A tyre changer's table is turned by a worm drive hung under the cabinet's top plate. This is the drive's upper housing.

- Datum: the wheel's upright axis, at the height of the worm's axis.
- Wheel: 236 mm over the tips, 36 mm rim; hub 82 mm across, from z = -34 to 31.
- Worm axis at y = 132, along x. Its bearings are 52 mm outside; 76 mm caps seat at x = ±88, on four M6 screws at ±23 mm.
- Upper shaft bearing: 80 x 16 mm, just below z = 109.
- Top plate at z = 109, with M10 bolts at (±85, -100), (±105, 80), (±34, 181).
- Lower cover at z = -40, with M8 bolts on the same centres and 6 mm dowels at (±78, 134).
- Peak loads: 24 kN sideways on the upper bearing, 9.8 kN along the worm.
- Filled with grease after closing.
- Keep it light; 1,000 a year.

The shape is hollow and the volume modest, so I sand cast it in A356 aluminium and machine only seats, faces, dowel holes and threads. The inside opens toward the cover and tapers 1.5 degrees, so the pattern draws.

A 5.5 mm wall leaves about 4 mm round the wheel, and the 8 mm roof clears its hub by 3 mm. Six 27 mm posts run from the cover joint to the top plate. Each takes an M10 thread above and an M8 thread below, so both sets of bolts pull on solid metal.

The upper bearing sits in a boss that rises 67 mm above the roof. Left alone, its 24 kN side load would bend the roof. Four ribs, 11 mm thick, tie the boss to the four nearest posts. The worm's thrust puts 9.8 / 4 = 2.5 kN on each cap screw.

Three M10 holes in the roof let grease in and are plugged afterwards. The roots of ribs and posts still need 3 mm fillets on the pattern.

The part in CadQuery (millimetres):

```python
"""Gear housing."""

from math import atan2, degrees, hypot, radians, tan
import cadquery as cq

PITCH = {4: 0.7, 5: 0.8, 6: 1, 8: 1.25, 10: 1.5, 12: 1.75, 14: 2, 16: 2, 20: 2.5}  # ISO coarse threads
HEIGHT = 520
TOP = 6
WORM_Z = 405
MODULE = 4
TEETH = 56
WORM_D = 40
WHEEL_R = TEETH * MODULE / 2
CENTRES = WHEEL_R + WORM_D / 2
POSTS = [(s * x, y) for x, y in ((85, -100), (105, 80), (34, 181)) for s in (-1, 1)]
RIB, RIB_Z = 11, 104  # they tie the upper bearing's boss to the four posts round it
JOINT_Z, ROOF_Z, BEARING_FACE, CAP_SCREWS = -40, 42, 88, [(a, b) for a in (-23, 23) for b in (-23, 23)]
POST_Z, GREASE_PLUGS, DOWELS = HEIGHT - TOP - WORM_Z, [(-90, -10), (90, -10), (0, 130)], [(-78, 134), (78, 134)]
MAIN_BEARING = (50, 80, 16)
WORM_BEARING = (25, 52, 16.25)


def drill(d, depth, core, core_depth, start, way):
    """A hole of d with a narrower drilled core, which ends in its 118 degree point."""
    hole = (
        cq.Workplane("XZ")
        .polyline([
            (0, 0),
            (d / 2, 0),
            (d / 2, depth),
            (core / 2, depth),
            (core / 2, core_depth),
            (0, core_depth + 0.3 * core),
        ])
        .close()
        .revolve(360, (0, 0, 0), (0, 1, 0))
    )
    place = cq.Plane(origin=start, normal=way).location
    return cq.Workplane(obj=hole.val().moved(place))


def tap(size, start, way, depth):
    """A blind thread, drilled three pitches deeper."""
    return drill(size, depth, size - PITCH[size], depth + 3 * PITCH[size], start, way)


def drafted(size, radius, place, height, draft):
    """A rounded block that narrows upward from its place."""
    less = height * tan(radians(draft))
    bottom = cq.Sketch().rect(size[0], size[1]).vertices().fillet(radius)
    top = cq.Sketch().rect(size[0] - 2 * less, size[1] - 2 * less).vertices().fillet(radius - less)
    return (
        cq.Workplane("XY", origin=place)
        .placeSketch(bottom, top.moved(cq.Location(cq.Vector(0, 0, height))))
        .loft(ruled=True)
    )


def taper(d, place, height, draft):
    """A round boss that narrows upward from its place."""
    top_r = d / 2 - height * tan(radians(draft))
    return cq.Workplane(obj=cq.Solid.makeCone(d / 2, top_r, height, cq.Vector(*place), cq.Vector(0, 0, 1)))


MAIN_BORE = MAIN_BEARING[1] - 0.02


def footprint(z, height, draft):
    """The outer shape that gear housing and gear cover share."""
    return taper(258, (0, 0, z), height, draft).union(
        drafted((2 * BEARING_FACE + 7, 90), 8, (0, CENTRES - 3, z), height, draft)
    )


def housing_outside():
    boss = (
        cq.Sketch()
        .polygon([
            (0, ROOF_Z - 1),
            (60, ROOF_Z - 1),
            (60, ROOF_Z),
            (52, ROOF_Z),
            (50.5, POST_Z),
            (0, POST_Z),
            (0, ROOF_Z - 1),
        ])
        .vertices(cq.selectors.NearestToPointSelector((52, ROOF_Z, 0)))
        .fillet(5)
    )
    body = footprint(JOINT_Z, ROOF_Z - JOINT_Z, 1.5).union(
        cq.Workplane("XZ").placeSketch(boss).revolve(360, (0, 0, 0), (0, 1, 0))
    )
    for x, y in POSTS:
        body = body.union(taper(27, (x, y, JOINT_Z), POST_Z - JOINT_Z, 1.2))
    for x, y in POSTS[:4]:
        rib = (
            drafted((hypot(x, y), RIB), 4, (hypot(x, y) / 2, 0, ROOF_Z - 1), RIB_Z - ROOF_Z + 1, 1.2)
            .faces(">Z")
            .edges()
            .fillet(2)
        )
        body = body.union(rib.rotate((0, 0, 0), (0, 0, 1), degrees(atan2(y, x))))
    for x, y in POSTS[4:]:
        # a web to the wall, which leaves no thin wedge of sand
        body = body.union(drafted((25, 16), 3, (x, y - 8, JOINT_Z), ROOF_Z - JOINT_Z, 1.2))
    return body


def housing_inside():
    return (
        taper(247, (0, 0, JOINT_Z), ROOF_Z - JOINT_Z - 8, 1.5)
        .union(drafted((134, 90), 8, (0, CENTRES - 13, JOINT_Z), ROOF_Z - JOINT_Z - 8, 1.5))
        .faces(">Z")
        .edges()
        .fillet(4)
        .union(taper(74, (0, 0, ROOF_Z - 8), POST_Z - ROOF_Z + 8, 2))
    )


part = (
    housing_outside()
    .cut(housing_inside())
    .cut(cq.Workplane("XY", origin=(0, 0, POST_Z)).circle(MAIN_BORE / 2).extrude(-(MAIN_BEARING[2] + 1.5)))
    .cut(cq.Workplane("YZ", origin=(0, CENTRES, 0)).circle(WORM_BEARING[1] / 2).extrude(100, both=True))
)
for side in (-1, 1):
    part = part.cut(
        cq.Workplane("YZ", origin=(side * BEARING_FACE, CENTRES, 0)).circle(78 / 2).extrude(side * 10)
    )
    for y, z in CAP_SCREWS:
        part = part.cut(tap(6, (side * BEARING_FACE, CENTRES + y, z), (-side, 0, 0), 12))
for x, y in POSTS:
    part = part.cut(tap(10, (x, y, POST_Z), (0, 0, -1), 22))
    part = part.cut(tap(8, (x, y, JOINT_Z), (0, 0, 1), 18))
part = part.cut(cq.Workplane("XY", origin=(0, 0, ROOF_Z)).pushPoints(GREASE_PLUGS).circle(10 / 2).extrude(-8))
for x, y in DOWELS:
    part = part.cut(drill(6, 8, 5.8, 9, (x, y, JOINT_Z), (0, 0, 1)))

result = part
```
